This is the right wall of an open display case, and one of its two hanging points.

- Datums: lower end, front edge, inner face. The case is 508 mm high and 89 mm deep.
- Top and bottom boards, 19 mm thick, butt against the inner face. From each, two 6 mm dowels stand out 12 mm, centred 9.5 mm from the case's end and 12.5 and 76.5 mm from the front.
- Three shelves, 6 ±0.1 mm thick, centred at heights 135, 254 and 373 mm, reach 2.9 mm past the inner face.
- Back panel: 4 mm thick, flush with the rear. It overlaps this piece by 9.2 mm from height 9.8 to 447.7 mm, then by 2.7 mm up to 498.2 mm.
- Wall screw: 4.2 mm shank, head 8 x 3.1 mm, 4 to 5 mm off the wall. When hung it sits at height 478 mm, 11 mm outward of the inner face. Hidden; lifts on and off.
- Pull: up to 250 N if one screw takes everything.
- Dry rooms, 500 a year.

The screw decides the thickness. Its head needs a channel 9 mm wide inside the rear edge, and the back's rebate takes 3 mm there. A dressed 19 x 89 mm pine board leaves 3.5 mm of wood on each side of the channel.

I rout a keyhole: 9.5 mm entry, 5 mm neck, 15 mm drop. The 3.3 mm lip passes under a head 4 mm off the wall, and the 9 mm depth clears one at 5 mm, which reaches 8.1 mm. Grain runs upright, so 250 N presses along it: 250 / (4.2 x 3.3) = 18 MPa, about half of what pine bears. A pull test should confirm it.

The rebate is 4 mm deep and 9.5 mm wide, narrowing to 3 mm beside the keyhole, with 3 mm corner radii for the cutter.

Three through dadoes, 6.2 x 3 mm, carry the shelves with room for glue. The dowel holes are 13 mm deep, 1 mm more than the dowels need, and leave 6 mm to the outer face.

CAD program (FreeCAD, mm):

```python
"""Right side, lying on its outer face.

x runs up the case from mid-height (the lower end is at x = -254), y runs back from the front edge,
and z runs from the outer face to the inner face at z = 19.
"""

import FreeCAD as App
import Part
from FreeCAD import Vector

WIDTH, HEIGHT, DEPTH = 343, 508, 89
BOARD = 19  # dressed 1 x 4 pine
SHEET = 6  # veneered MDF of the shelves, calibrated to +-0.1; each lot is gauged, and the grooves follow this size
BACK = 4  # plywood of the back
EASE = 1  # radius on the frame's outer edges
INNER_W = WIDTH - 2 * BOARD
INNER_H = HEIGHT - 2 * BOARD
RIGHT_LEVELS = [i * (INNER_H + SHEET) / 4 for i in (-1, 0, 1)]
FIT = 0.2  # room for glue across a groove
GROOVE = SHEET + FIT
DADO = 3  # depth in the frame
ROOT_R = 3  # routed inside corners
DOWEL_HOLE = 6.1
DOWEL_PITCH = 64
DOWEL_IN_SIDE = 13
DOWEL_Y = [(DEPTH + s * DOWEL_PITCH) / 2 for s in (-1, 1)]
DOWEL_Z = (HEIGHT - BOARD) / 2
REBATE, KEY_LAP = 9.5, 3  # its lap, and its lap beside the keyholes
REBATE_END, REBATE_STEP = INNER_H / 2 + REBATE, 194  # heights above the middle; it narrows at the step
KEY_Z, KEY_DROP = 209, 15
KEY_INSET = (BOARD - KEY_LAP) / 2  # from the outer face
KEY_ENTRY, KEY_NECK, KEY_HEAD = 9.5, 5, 9
KEY_LIP, KEY_DEPTH = 3.3, 9


def recess():
    """Outline of the rebate in the rear of the frame; x runs up the case."""
    wide = INNER_W / 2 + REBATE
    narrow = INNER_W / 2 + KEY_LAP
    return [
        (-REBATE_END, -wide),
        (REBATE_STEP, -wide),
        (REBATE_STEP, -narrow),
        (REBATE_END, -narrow),
        (REBATE_END, narrow),
        (REBATE_STEP, narrow),
        (REBATE_STEP, wide),
        (-REBATE_END, wide),
    ]


def key_slot(width, y, depth):
    """Round-ended slot along the keyhole's drop, cut forward from y."""
    r = width / 2
    low, high = KEY_Z, KEY_Z + KEY_DROP
    a = Vector(low, y, KEY_INSET - r)
    b = Vector(high, y, KEY_INSET - r)
    c = Vector(high, y, KEY_INSET + r)
    d = Vector(low, y, KEY_INSET + r)
    outline = Part.Wire([
        Part.LineSegment(a, b).toShape(),
        Part.Arc(b, Vector(high + r, y, KEY_INSET), c).toShape(),
        Part.LineSegment(c, d).toShape(),
        Part.Arc(d, Vector(low - r, y, KEY_INSET), a).toShape(),
    ])
    return Part.Face(outline).extrude(Vector(0, -depth, 0))


side = Part.makeBox(HEIGHT, DEPTH, BOARD, Vector(-HEIGHT / 2, 0, 0))
side = side.makeFillet(EASE, [e for e in side.Edges if e.CenterOfMass.z < EASE])

grooves = [
    Part.makeBox(GROOVE, DEPTH, DADO, Vector(level - GROOVE / 2, 0, BOARD - DADO))
    for level in RIGHT_LEVELS
]
side = side.cut(grooves)

# dowel holes
dowel_holes = [
    Part.makeCylinder(DOWEL_HOLE / 2, DOWEL_IN_SIDE, Vector(s * DOWEL_Z, y, BOARD - DOWEL_IN_SIDE))
    for s in (-1, 1)
    for y in DOWEL_Y
]
side = side.cut(dowel_holes)

# rebate
points = [Vector(x, DEPTH, WIDTH / 2 + z) for x, z in recess()]
rebate = Part.Face(Part.makePolygon(points + points[:1])).extrude(Vector(0, -BACK, 0))
corners = [e for e in rebate.Edges if abs(e.tangentAt(e.FirstParameter).y) > 0.5]
rebate = rebate.makeFillet(ROOT_R, corners)
side = side.cut(rebate)

# keyhole
entry = Part.makeCylinder(KEY_ENTRY / 2, KEY_DEPTH, Vector(KEY_Z, DEPTH, KEY_INSET), Vector(0, -1, 0))
neck = key_slot(KEY_NECK, DEPTH, KEY_DEPTH)
side = side.cut(entry).cut(neck)

# undercut for the screw's head
undercut = key_slot(KEY_HEAD, DEPTH - KEY_LIP, KEY_DEPTH - KEY_LIP)
side = side.cut(undercut)

result = side.removeSplitter()
Part.show(result)
```
